A terminal box hangs beside the hot boiler of a vacuum pump. Its lower end rests on two tubes; this part holds its upper end and connects the pump's body to the box's earth.

- Boiler wall: a tube 76.1 mm across. The part stands on it radially and stays there when the box is taken off.
- Back of the box: 67 mm from the boiler's axis, 1.5 mm sheet with a 5 mm hole. An M4 × 8 screw comes through it from inside the box, with a 0.8 mm toothed washer under its head.
- Between them the part passes through a 10 mm slot in a heat shield, which must slide past it.
- Boiler wall at about 200 °C; wiring in the box.
- The box weighs less than 0.5 kg complete.
- 400 a year.

The gap from wall to box is 67 − 38.05 = 28.95 mm, and that is the stay's length. It is turned from 304L bar and welded to the boiler, which makes a lasting earth path and leaves the stay in place when the box comes off.

At 8 mm diameter it has 1 mm a side in the shield's slot. Stainless conducts heat poorly: with 150 K between its ends it passes about 16 × 50 × 10⁻⁶ × 150 / 0.029 = 4 W into the box.

The outer end has a blind M4 thread, 8 mm deep in a 10 mm drilling. The screw reaches 8 − 1.5 − 0.8 = 5.7 mm into it, so it clamps before it bottoms. A 0.3 mm chamfer breaks the outer edge.

CAD program (build123d, mm):

```python
"""Box stay. Holds the top of the box, and earths the pump's body to it.

The origin is the centre of the outer end, against the back of the box, 67 from the boiler's axis. Z points away from the boiler."""

from math import radians, tan
from build123d import *

EDGE = 0.3  # chamfer on turned edges
TUBE_D = 76.1
TUBE_R = TUBE_D / 2
BOX_Y = -67
STAY_D = 8
STAY_THREAD = 8
STAY_DRILL = 10
STAY_L = -BOX_Y - TUBE_R
DRILL_POINT = 118
CORE = {3: 2.5, 4: 3.3, 6: 5}  # tap drills


def turned(*corners):
    """A solid of revolution through corners (r, z) or (r, z, chamfer)."""
    with BuildPart() as part:
        with BuildSketch(Plane.XZ) as section:
            Polygon(*[c[:2] for c in corners], align=None)
            for r, z, size in (c for c in corners if len(c) == 3):
                chamfer(section.vertices().sort_by_distance((r, z))[0], size)
        revolve(axis=Axis.Z)
    return part.part


def drill_tip(d):
    return d / 2 / tan(radians(DRILL_POINT / 2))


length = STAY_L

result = turned((0, -length), (STAY_D / 2, -length), (STAY_D / 2, 0, EDGE), (4 / 2, 0), (4 / 2, -STAY_THREAD),
              (CORE[4] / 2, -STAY_THREAD), (CORE[4] / 2, -STAY_DRILL), (0, -STAY_DRILL - drill_tip(CORE[4])))
```
